Design the main panel of a drone's left wing, from 50 to 735 mm out from the centre plane. Its ends meet a root block and a tip with flat-bottomed sections 10.5% thick, of 220 and 165 mm chord, on a straight trailing edge. Distances are ahead of that edge and up from the flat underside. A 14 mm carbon spar lies at 135 mm and 8.2 mm up, and ends 540 mm out. A servo frame 46 mm along the chord, 48 mm across and 12.4 mm deep enters from below, centred at 96 mm and 424 mm out. An aileron of 45 mm chord fills 400 to 700 mm out. A lead runs to the servo at 80 mm. An airspeed probe, 8 mm square, sits at 168 to 200 mm, 220 mm out, and points forward; its lead runs at 171 mm. The wing lifts 39 N in a hard turn. It lands on wet grass; 200 a year.

The panel must be light, hold its section and accept everything from below. I rout it from closed-cell PET foam of 150 kg/m³ and seal it with epoxy paint. No mould is needed at 200 a year.

The spar groove is 14.2 mm wide and open underneath, so the tube is simply laid in. At its outer end about 3.5 mm of foam remains above it. There the groove runs out round, to avoid a sharp corner.

Beyond 540 mm the foam works alone. The outer 210 mm lifts about 11 N, or 1.15 N m at the spar's end. Even an 80 × 15 mm block within the section would see only 0.4 MPa, against 2.5 MPa.

The servo pocket leaves about 3 mm of skin. Lead channels are 5 × 5 mm. The aileron's cut-out leaves 3 mm at each end and a 1.5 mm hinge gap. The probe's pocket runs out through the leading edge.

The part in CadQuery (millimetres):

```python
"""Left panel."""

import cadquery as cq

BOND = 0.1
BAY_CORNER = 2.5
ROOT_CHORD = 220
TIP_CHORD = 165
ROOT_Y = 50
TIP_Y = 735
FOIL_UNDER = [(22, 0), (8, 0), (0, 1), (0, 3.2)]
FOIL_NOSE = [(0, 3.2), (0, 7.2), (13, 10.5), (31, 10.5)]
FOIL_BACK = [(31, 10.5), (54, 10.5), (77, 6.2), (100, 0.85)]
SPAR_X = 135
SPAR_Z = 8.2
SPAR_D = 14
SPAR_END = 540
AILERON_Y = (400, 700)
AILERON_CHORD = 45
AILERON_GAP = 1.5
WELL = (46, 48, 12.4)
WELL_AT = (96, 424)
WELL_R = 3.4
LEAD_X, PITOT_LEAD_X, LEAD_WAY = 80, 171, 5  # cable channels
PITOT_Y, PITOT_BASE = 220, (168, 200, 8)  # from x, to x, side


def chord_at(y):
    return ROOT_CHORD + (TIP_CHORD - ROOT_CHORD) * (y - ROOT_Y) / (TIP_Y - ROOT_Y)


def foil(y, chord):
    under, nose, back = [
        [(chord * (1 - u / 100), chord * h / 100) for u, h in poles]
        for poles in (FOIL_UNDER, FOIL_NOSE, FOIL_BACK)
    ]
    return (
        cq.Workplane("XZ", origin=(0, y, 0))
        .bezier(under)
        .bezier(nose)
        .bezier(back)
        .lineTo(0, 0)
        .close()
        .val()
    )


def wing_form():
    return cq.Solid.makeLoft([foil(y, chord_at(y)) for y in (ROOT_Y, TIP_Y)], True)


def aileron_cut():
    return (
        cq.Workplane("XY")
        .center(0, sum(AILERON_Y) / 2)
        .box(2 * AILERON_CHORD + AILERON_GAP, AILERON_Y[1] - AILERON_Y[0] + 6, 60)
        .edges("|Z")
        .fillet(WELL_R)
    )


def panel_pockets():
    """Pockets in the underside, each with its depth."""
    well = (
        cq.Workplane("XY")
        .center(*WELL_AT)
        .box(WELL[0] + 2 * BOND, WELL[1] + 2 * BOND, WELL[2], centered=(True, True, False))
        .edges("|Z")
        .fillet(WELL_R)
    )
    ways = [
        cq.Workplane("XY")
        .center(x, end / 2)
        .slot2D(end + LEAD_WAY, LEAD_WAY, 90)
        .extrude(LEAD_WAY)
        for x, end in [(LEAD_X, WELL_AT[1]), (PITOT_LEAD_X, PITOT_Y)]
    ]
    probe = (
        cq.Workplane("XY")
        .center(PITOT_BASE[0] - LEAD_WAY, PITOT_Y)
        .box(60, PITOT_BASE[2] + 2 * BOND, PITOT_BASE[2], centered=(False, True, False))
        .edges("|Z")
        .fillet(BAY_CORNER)
    )
    return [well, *ways, probe]


part = cq.Workplane(obj=wing_form()).cut(aileron_cut())
for pocket in panel_pockets():
    part = part.cut(pocket)

radius = SPAR_D / 2 + BOND
groove = (
    cq.Workplane("XZ")
    .center(SPAR_X, 0)
    .slot2D(2 * SPAR_Z + 2 * radius, 2 * radius, 90)
    .extrude(-SPAR_END)
)
# the groove runs out round
groove_end = (SPAR_X, SPAR_END, SPAR_Z)
ball = (
    cq.Workplane("XY")
    .sphere(radius)
    .rotate((0, 0, 0), (0, 0, 1), -90)
    .translate(groove_end)
)
post = (
    cq.Workplane("XY")
    .circle(radius)
    .extrude(-2 * SPAR_Z)
    .rotate((0, 0, 0), (0, 0, 1), -90)
    .translate(groove_end)
)

result = part.cut(groove).cut(ball).cut(post)
```
